A washing drone's side beams are hollow, and the arm's hinge root is bolted through each beam end into a cross member. This part fills the hollow there.

Datum: middle of the hollow, on the cross member's axis. x is across the beam, y toward the frame's middle, z away from the arm.

- Hollow: 20 mm in x, 51 mm in z; the beam ends at y = −18.
- Four M6 bolts pass through along x at y = ±9.5, z = ±17, each tightened to about 6 kN.
- Two M6 screws from the root end in this part at y = 72, z = ±17.
- 6 mm dowels enter at (y, z) = (0, 0) and (48, 17). The beam has a reamed hole for the first, and for the second a slot, 8 mm long, that points to the first.
- Leads of up to 7 mm enter through an opening in the beam's outer wall at y = 19 to 61, on the −z side. Some continue along the beam toward +y; others cross it and leave through an opening in the inner wall, also at y = 19 to 61.
- An M4 screw from the beam's end holds a tray at y = −18, z = 0.
- 400 a year.

The bolts would draw the beam's thin walls together, so the block must be solid between them. Four bolts at 6 kN press on about 1,700 mm² of 6061 aluminium: 14 MPa.

It is milled from flat bar to 19.8 × 50.8 mm, which leaves 0.1 mm of adhesive on each face. It runs 98 mm, from the beam's end to y = 80, so that the far root screws have thread in it. A 1 mm chamfer leads it into the hollow.

The leads need a way in, a way across and a way along. A notch from y = 19 to 61 is open toward the arm and stops at z = 12, 1.75 mm short of the second dowel's hole. From it a 15 × 24 mm channel runs to the inner end, with 2.4 mm of metal on each side.

The four through holes are 6.6 mm and the two root holes are tapped M6. The first dowel's hole is 6.1 mm, so that the beam, not the block, places the dowel. For the second, 6.1 mm would be too tight: the beam's slot lets it move 1 mm each way toward the first, such a hole only 0.05 mm, and a small error in their spacing would jam the root. The second hole is therefore 6.5 mm, which gives the dowel 0.25 mm each way and still leaves 1.75 mm of metal to the notch. The tray's M4 thread is 9 mm deep.

The model, in build123d:

```python
"""Corner block. Its origin lies in the middle of the beam's hollow, in line with the cross member; the arm is at -z."""

import math
from build123d import *

BEAM_H = 60
BEAM_W = 25
BEAM_WALL = 3
BEAM_END = 290
BEAM_FLANGE, BEAM_INNER = 4.5, 2  # thickness of the beam's top and bottom walls, and of its inner wall
CROSS_Y = 272
BOLT_Z = 17
BLOCK_END = 80
BOND = 0.1
CORNER_BOLTS = [(dy, s * BOLT_Z) for dy in (-9.5, 9.5) for s in (-1, 1)]
ROOT_BOLTS = [(72, s * BOLT_Z) for s in (-1, 1)]
ROOT_DOWELS = [(0, 0), (48, BOLT_Z)]
ROOT_DOWEL_D = 6
PORT_Y = (19, 61)
CHANNEL_W = 15
CHANNEL_H = 24
CORE = {3: 2.5, 4: 3.3, 5: 4.2, 6: 5, 8: 6.8}
PITCH = {3: 0.5, 4: 0.7, 5: 0.8, 6: 1, 8: 1.25}
CLEAR = {3: 3.4, 4: 4.5, 5: 5.5, 6: 6.6, 8: 9}
X = Vector(1, 0, 0)
Y = Vector(0, 1, 0)
ADD = Mode.ADD
CUT = Mode.SUBTRACT


def profile(plane, points):
    with BuildSketch(plane) as sketch:
        Polygon(*[p[:2] for p in points], align=None)
        for p in points:
            if len(p) > 2 and p[2]:
                fillet(sketch.vertices().sort_by_distance((*p[:2], 0))[0], p[2])
    return sketch.sketch


def rectangle(u0, u1, v0, v1, r=0):
    return [(u0, v0, r), (u1, v0, r), (u1, v1, r), (u0, v1, r)]


def both_ways(half):
    """An outline from its half at +v."""
    return half + [(p[0], -p[1], *p[2:]) for p in half[::-1] if p[1]]


def along_z(points, z0, z1, mode=ADD, at=Plane.XY):
    extrude(profile(at.offset(z0), points), z1 - z0, dir=at.z_dir, mode=mode)


def along_x(points, x0, x1, mode=ADD, at=Plane.XY):
    along_z(points, x0, x1, mode, Plane(at.origin, x_dir=at.y_dir, z_dir=at.x_dir))


def along_y(points, y0, y1, mode=ADD):
    along_z(points, -y1, -y0, mode, Plane.XZ)


def boss(points, way, d, length, mode=ADD):
    with Locations(*[Plane(p, z_dir=way) for p in points]):
        Cylinder(d / 2, length, align=(Align.CENTER, Align.CENTER, Align.MIN), mode=mode)


def drill(points, way, d, depth):
    boss(points, way, d, depth, CUT)


def tap(points, way, d, depth):
    """A blind tapped hole, with its core hole three pitches deeper."""
    drill(points, way, d, depth)
    drill(points, way, CORE[d], depth + math.ceil(3 * PITCH[d]))


HOLLOW_W, HOLLOW_H = BEAM_W - BEAM_WALL - BEAM_INNER, BEAM_H - 2 * BEAM_FLANGE
BLOCK_W, BLOCK_H, BLOCK_LEAD = HOLLOW_W - 2 * BOND, HOLLOW_H - 2 * BOND, 1

w, h, end = BLOCK_W / 2, BLOCK_H / 2, CROSS_Y - BEAM_END
with BuildPart() as part:
    along_x(both_ways([(end, h), (BLOCK_END - BLOCK_LEAD, h), (BLOCK_END, h - BLOCK_LEAD)]), -w, w)
    along_x(rectangle(*PORT_Y, -h - 10, CHANNEL_H / 2, 6), -w, w, CUT)
    along_y(rectangle(-CHANNEL_W / 2, CHANNEL_W / 2, -CHANNEL_H / 2, CHANNEL_H / 2, 5.5), PORT_Y[1] - 6, BLOCK_END, CUT)
    for places, d in ((CORNER_BOLTS, CLEAR[6]), (ROOT_BOLTS, 6), (ROOT_DOWELS[:1], ROOT_DOWEL_D + 0.1), (ROOT_DOWELS[1:], ROOT_DOWEL_D + 0.5)):  # the second dowel needs room to move in the beam's slot
        drill([(-w, dy, dz) for dy, dz in places], X, d, BLOCK_W)
    tap([(0, end, 0)], Y, 4, 9)  # for the avionics tray

result = part.part
```
